A palletizing station's control gear, about 14 kg, hangs on one plate that stands on the deck inside the cabinet. Coordinates run from the column's axis at floor level.

- Deck top z 130, with M6 threads at x 300, 450 and 595, y 47.5.
- Mounting face at y 77.5, looking toward -y.
- M5 fixings in front (x; z): controller 380; 203, 437. Power supply 515; 184, 476. Lift drive 585; 203, 377. Rail 274 and 608; 590. Energy chain 208 and 244; 680.
- M5 fixings behind: air receiver 360; 173, 667. Resistor 472; 340.5, 619.5. Chopper 560; 503, 617.
- Earth bolt M6 at 595; 425.
- Front units reach up to 188 mm forward.
- Every unit is screwed on from its own side, without a spanner behind.
- Free room: x 130 to 643, z up to 855 as far as x 438. Beyond that the roof slopes down at 37° to z 699 at x 643, and the touch panel's case under it reaches down to z 715 at x 575.
- Dry indoor air; 300 a year.

One L-shaped sheet with flanged sides does the job: a 570 mm upright, 450 mm wide, on a 50 mm foot. The foot points forward, under the heavier gear, so the weight leans over its three screws.

The gear's net overhang makes about 6 N·m at the bend. Across the foot's 434 mm of 3 mm sheet that is 6,000 / (434 x 3² / 6) = 9 MPa, so the weight alone asks for no side flanges.

Stiffness does ask for them. A 100 N push on the rail, 460 mm over the deck, would bend a plain upright by 100 x 460³ / (3 x 210,000 x 450 x 3³ / 12) = 15 mm. So both sides are folded back 25 mm from z 140, just above the foot's bend. That makes the upright about 25 times as stiff, and it bends 0.6 mm. The plain foot, from its bend to its screws, and the 10 mm under the flanges give about 46,000 x 43 / (210,000 x 434 x 3³ / 12) x 460 = 4 mm more, at 71 MPa, from which the sheet springs back.

The edge at x 625 keeps the flange's bend 6 mm clear of the rail's nut, and leaves 18 mm for the wires that pass round it. The foot is 8 mm narrower on each side, so that the flanges' bends end free and need no relief cuts.

Sixteen self-clinching M5 nuts take the gear, each pressed in on the side away from its unit. One person can then fit every unit with a key. The earth bolt and the foot have plain 6.6 mm holes.

Galvanised DX51D needs no paint after cutting, and its bare zinc gives the earth bolt a conducting face. Laser cutting makes the outline and holes without tools, and three bends with a 3 mm inside radius finish the form. The outline's cut edges are broken by 0.3 mm, since hands and wires pass them.

The model, in build123d:

```python
"""Mounting plate."""

from dataclasses import dataclass
from build123d import *

STAGE_RAISED = 220
EDGE_BREAK = 0.3  # on cut edges that a hand meets
CLEARANCE = {2.5: 2.9, 3: 3.4, 4: 4.5, 5: 5.5, 6: 6.6, 8: 9, 10: 11, 12: 13.5}
CAP_HEAD = {2.5: 4.5, 3: 5.5, 4: 7, 5: 8.5, 6: 10, 8: 13, 10: 16, 12: 18}  # ISO 4762
CLINCH = {3: (4.2, 6.3, 1.5), 4: (5.4, 7.9, 2), 5: (6.4, 8.7, 2)}  # self-clinching nuts: shank, body, height
DECK_Z = 130
PANEL_EARTH = (595, 425)
PANEL_X, PANEL_TOP, PANEL_T, PANEL_FOOT, PANEL_SCREWS_X = (175, 625), 700, 3, 50, (300, 450, 595)  # mounting plate
PANEL_SIDE, PANEL_SIDE_Z, PANEL_INSET = 25, 140, 8  # its side flanges: deep, from; the foot stands in so far on each side, clear of their bends
GEAR = {"Controller": (380, 320, 160, 220, 120), "Bus supply": (515, 330, 64, 278, 178), "Lift drive": (585, 290, 46, 160, 110),
        "Braking resistor": (472, 480, 60, 265, 30), "Braking chopper": (560, 560, 60, 100, 66), "Air receiver": (360, 420, 80, 480, 86), "Rescue unit": (200, -125, 70, 120, 76)}
GEAR_EAR, GEAR_BEHIND, GEAR_ON_DECK = 14, ("Braking resistor", "Braking chopper", "Air receiver"), "Rescue unit"  # that one has x and y, and is reached through the door
DIN_X, DIN_Z = (268, 616), 590
SOLE_T = 20
INNER_LEN = 668
DRIVE_PLATE_T = 20
NUT_PLATE_T = 15
BELT_ROOM = 40
NUT_ROOM = 35
CHAIN_X = 226
CHAIN_H = 35
CHAIN_R = 60
CHAIN_SCREWS = 36
CHAIN_END = 20
SOLE_TOP = DECK_Z + SOLE_T
DRIVE_PLATE_Z = SOLE_TOP + BELT_ROOM + STAGE_RAISED
MIDDLE_Z = DRIVE_PLATE_Z + DRIVE_PLATE_T
NUT_PLATE_Z = MIDDLE_Z + NUT_ROOM + STAGE_RAISED
INNER_Z = NUT_PLATE_Z + NUT_PLATE_T
COLUMN_TOP = INNER_Z + INNER_LEN
PANEL_Y = CHAIN_R + CHAIN_H / 2
CHAIN_TOP = COLUMN_TOP - 6
DOWN = (Align.CENTER, Align.CENTER, Align.MAX)
FLIP = Rot(180, 0, 0)


def face_at(origin, normal, x_dir=None):
    return Location(Plane(origin, x_dir=x_dir, z_dir=normal))


def spots(points, z=0, down=False):
    return [Pos(x, y, z) * (FLIP if down else Location()) for x, y in points]


@dataclass
class Holes:
    """A pattern of like holes. Each place lies on the face and looks out of it."""

    places: list
    d: float
    depth: float
    through: bool = True
    pitch: float = 0  # tapped
    reamed: bool = False
    counterbore: tuple = None  # diameter, depth
    countersink: float = 0
    clinch: int = 0  # the thread of a nut that is pressed in from behind

    @property
    def drill_d(self):
        return round((self.d - self.pitch) * 10) / 10 if self.pitch else self.d

    @property
    def drill_depth(self):
        return self.depth if self.through else self.depth + 2.5 * self.pitch + self.reamed


def clear(places, thread, depth, sunk=0):
    return Holes(places, CLEARANCE[thread], depth, counterbore=(CAP_HEAD[thread] + 2, sunk) if sunk else None)


def clinched(places, thread, depth):
    return Holes(places, CLINCH[thread][0], depth, clinch=thread)


def drill(patterns, start=0.25):
    """Each cut starts a little over the face, which may be round."""
    for holes in patterns:
        steps = [(holes.d, holes.depth)]
        if not holes.through and (holes.pitch or holes.reamed):
            steps.append((holes.drill_d - 0.2 * holes.reamed, holes.drill_depth))
        if holes.counterbore:
            steps.append(holes.counterbore)
        with Locations(*[at * Pos(0, 0, start) for at in holes.places]):
            for d, depth in steps:
                Cylinder(d / 2, depth + start, align=DOWN, mode=Mode.SUBTRACT)
            if holes.countersink:
                Cone(1, holes.countersink / 2 + start, holes.countersink / 2 + start - 1, align=DOWN, mode=Mode.SUBTRACT)


def break_edges(part, thickness, size=EDGE_BREAK):
    """Where the cut faces of a sheet meet its two sides."""
    cut = part.faces().filter_by(lambda face: 2 * face.area / face.outer_wire().length < thickness)
    rim = [edge for face in cut for edge in face.edges()]
    chamfer([edge for edge in rim if rim.count(edge) == 1], size)


def chain_screw_places():
    """The moving end's, then the fixed end's."""
    ends = ((-CHAIN_R, CHAIN_TOP), (CHAIN_R, PANEL_TOP))
    return [[face_at((CHAIN_X + side * CHAIN_SCREWS / 2, y + CHAIN_H / 2 - 4, z - CHAIN_END), (0, -1, 0), (1, 0, 0)) for side in (1, -1)] for y, z in ends]


def bent(path, radius, thickness, plane):
    """The section of a bent sheet. The path is its outside at a left turn; the metal lies to the left."""
    points = [Vector(*p) for p in path]
    ways = [(b - a).normalized() for a, b in zip(points, points[1:])]
    lefts = [Vector(-w.Y, w.X) for w in ways]
    mitres = [lefts[0], *[(a + b) / (1 + a.dot(b)) for a, b in zip(lefts, lefts[1:])], lefts[-1]]
    inside = [p + m * thickness for p, m in zip(points, mitres)]
    with BuildSketch(plane) as sketch:
        with BuildLine():
            Polyline(*points, *inside[::-1], close=True)
        make_face()
        for k in range(1, len(points) - 1):
            outer, inner = (points[k], inside[k]) if ways[k - 1].cross(ways[k]).Z > 0 else (inside[k], points[k])
            for corner, r in ((outer, radius + thickness), (inner, radius)):
                fillet(sketch.vertices().sort_by_distance(corner)[0], r)
    return sketch.sketch


def panel_screw_spots():
    return [(x, PANEL_Y - PANEL_FOOT + 20) for x in PANEL_SCREWS_X]


PANEL_PATH = [(PANEL_Y + PANEL_T - PANEL_FOOT, DECK_Z), (PANEL_Y + PANEL_T, DECK_Z), (PANEL_Y + PANEL_T, PANEL_TOP)]  # y, z
PANEL_SIDES = [(PANEL_X[0], PANEL_Y + PANEL_SIDE), (PANEL_X[0], PANEL_Y), (PANEL_X[1], PANEL_Y), (PANEL_X[1], PANEL_Y + PANEL_SIDE)]  # x, y


def on_panel(x, z):
    return face_at((x, PANEL_Y, z), (0, -1, 0), (1, 0, 0))


def gear_place(name):
    if name == GEAR_ON_DECK:
        return Pos(*GEAR[name][:2], DECK_Z) * Rot(0, 0, -90)
    at = on_panel(*GEAR[name][:2])
    return at * Pos(0, 0, -PANEL_T) * Rot(0, 180, 0) if name in GEAR_BEHIND else at


def gear_screw_places(name, z):
    return spots([(0, side * (GEAR[name][3] + GEAR_EAR) / 2) for side in (1, -1)], z)


def din_screw_places(z):
    return [on_panel(x, DIN_Z) * Pos(0, 0, z) for x in (DIN_X[0] + 6, DIN_X[1] - 8)]


def panel_holes():
    gear = [gear_place(name) * at for name in GEAR if name != GEAR_ON_DECK for at in gear_screw_places(name, 0)]
    return [clear(spots(panel_screw_spots(), DECK_Z + PANEL_T) + [on_panel(*PANEL_EARTH)], 6, PANEL_T),
            clinched(gear + din_screw_places(0) + [at * Pos(0, 0, -4) for at in chain_screw_places()[1]], 5, PANEL_T)]


with BuildPart() as part:
    extrude(bent(PANEL_PATH, PANEL_T, PANEL_T, Plane.YZ.offset(PANEL_X[0] + PANEL_INSET)), PANEL_X[1] - PANEL_X[0] - 2 * PANEL_INSET, dir=(1, 0, 0))
    extrude(bent(PANEL_SIDES, PANEL_T, PANEL_T, Plane.XY.offset(PANEL_SIDE_Z)), PANEL_TOP - PANEL_SIDE_Z, dir=(0, 0, 1))
    break_edges(part, PANEL_T)
    drill(panel_holes())

result = part.part
```
